- Joins a strain-wave reducer to the nose of a robot's aluminium elbow casing and holds the forearm shaft's front bearing.
- Datum: the nose face; forward is positive.
- Casing: 112 mm bore, about 28 mm long with a wider hollow behind it; eight M5 threads on 123 mm, first at 22.5°; grease arrives in the bore's top and leaves at its bottom, both at −17.
- Reducer: face at −63, with a 92 mm spigot 10 mm long; twelve 4.5 mm holes on 102 mm, first at 15°; its grease way is 51 mm above the axis.
- Shaft: ball bearing 80 × 100 × 10 at −9 to +1; lip seal 85 × 100 × 9 at +1.5 to +10.5; a turning flange behind which +12 is the limit.
- A 4 mm gauge pin comes through that flange, 61 mm above the axis.
- Bending up to about 1,030 N m, shared with the reducer's rollers; 5 to 45 °C outside, warmer within.
- 1,500 a year.

The bearing must stay gripped when the elbow is warm. An aluminium seat of 100 mm grows about 0.04 mm more than the steel ring over 40 K, which is more than the 0.02 mm press. So the housing is C45 steel, turned from thick tube and painted.

One bore of 99.98 mm takes bearing and seal. Behind it a 92 mm bore leaves a shoulder for the ring and centres the reducer's spigot. The outside fits the casing's bore over about 28 mm. An 11 mm flange, 136 mm across, stops 1 mm short of the turning one, with its eight M5 heads sunk. At 1,030 N m the worst of these sees 4 × 1,030 / (8 × 0.123) = 4.2 kN, even without help from that fit.

Twelve M4 threads in the rear face hold the reducer. A 3 mm hole leads grease from the casing into a 4 mm gallery that meets the reducer's way; another at the bottom lets it out. The gauge pin's hole is reamed in the front face.

The model, in CadQuery:

```python
"""R housing. Its axis is x, forward, and z is up; the casing's nose face lies at x = 225."""

import cadquery as cq

LEAD_IN = 0.5
PILOT_PLAY = 0.04  # comes off every spigot, twice over 100
PRESS = 0.02  # the bearing's seat is this much smaller than its outer ring
PITCH = {3: 0.5, 4: 0.7, 5: 0.8, 6: 1, 8: 1.25, 10: 1.5, 12: 1.75, 16: 2}
CLEARANCE = {3: 3.4, 4: 4.5, 5: 5.5, 6: 6.6, 8: 9, 10: 11, 12: 13.5, 16: 18}
RUN_OUT = 3  # pitches of drilled hole under a blind thread
REAMING, REAMER_ROOM = 0.2, 1  # what a reamer takes off the diameter; drilled hole under a blind reamed one
WRIST_HOME_PIN = 4

R_HOME = (0, 61)
CASING_NOSE = 225
R_GREASE = (208, 0)  # in at the top, out at the bottom


def spigot(d):
    return d - PILOT_PLAY * (2 if d > 100 else 1)


R_CASE_FACE = 162
R_GALLERY = (0, 51)
R_BEARING = (80, 100, 10)
R_BEARING_X = 216
R_FRONT = 236

# Half the section, with every outer corner chamfered
pilot_r, flange_r = spigot(112) / 2, 136 / 2
bore_r, bearing_r = 92 / 2, (R_BEARING[1] - PRESS) / 2
body = (
    cq.Workplane("XY")
    .polyline([
        (R_CASE_FACE, pilot_r - LEAD_IN),
        (R_CASE_FACE + LEAD_IN, pilot_r),
        (CASING_NOSE, pilot_r),
        (CASING_NOSE, flange_r - LEAD_IN),
        (CASING_NOSE + LEAD_IN, flange_r),
        (R_FRONT - LEAD_IN, flange_r),
        (R_FRONT, flange_r - LEAD_IN),
        (R_FRONT, bearing_r + LEAD_IN),
        (R_FRONT - LEAD_IN, bearing_r),
        (R_BEARING_X, bearing_r),
        (R_BEARING_X, bore_r + LEAD_IN),
        (R_BEARING_X - LEAD_IN, bore_r),
        (R_CASE_FACE + LEAD_IN, bore_r),
        (R_CASE_FACE, bore_r + LEAD_IN),
    ])
    .close()
    .revolve(360, (0, 0, 0), (1, 0, 0))
)

# reducer: blind M4 threads in the rear face
case_face = cq.Workplane("YZ", origin=(R_CASE_FACE, 0, 0))
threads = case_face.polarArray(102 / 2, 15, 360, 12).circle(4 / 2).extrude(9)
cores = (
    case_face.polarArray(102 / 2, 15, 360, 12)
    .circle(4 / 2 - PITCH[4] / 2)
    .extrude(9 + RUN_OUT * PITCH[4])
)

# heads and screws
front = cq.Workplane("YZ", origin=(R_FRONT, 0, 0))
heads = front.polarArray(123 / 2, 22.5, 360, 8).circle(9.5 / 2).extrude(-5.5)
screws = front.polarArray(123 / 2, 22.5, 360, 8).circle(CLEARANCE[5] / 2).extrude(-11)

# home: a reamed, blind dowel hole
home = front.center(*R_HOME).circle(WRIST_HOME_PIN / 2).extrude(-6)
home_core = front.center(*R_HOME).circle((WRIST_HOME_PIN - REAMING) / 2).extrude(-(6 + REAMER_ROOM))

# grease gallery, inlet and outlet
gallery = case_face.center(*R_GALLERY).circle(4 / 2).extrude(R_GREASE[0] - R_CASE_FACE + 2)
inlet = cq.Workplane("XY", origin=(*R_GREASE, 56)).circle(3 / 2).extrude(-4.2)
outlet = cq.Workplane("XY", origin=(*R_GREASE, -56)).circle(4 / 2).extrude(10.5)

result = (
    body.cut(threads)
    .cut(cores)
    .cut(heads)
    .cut(screws)
    .cut(home)
    .cut(home_core)
    .cut(gallery)
    .cut(inlet)
    .cut(outlet)
)
```
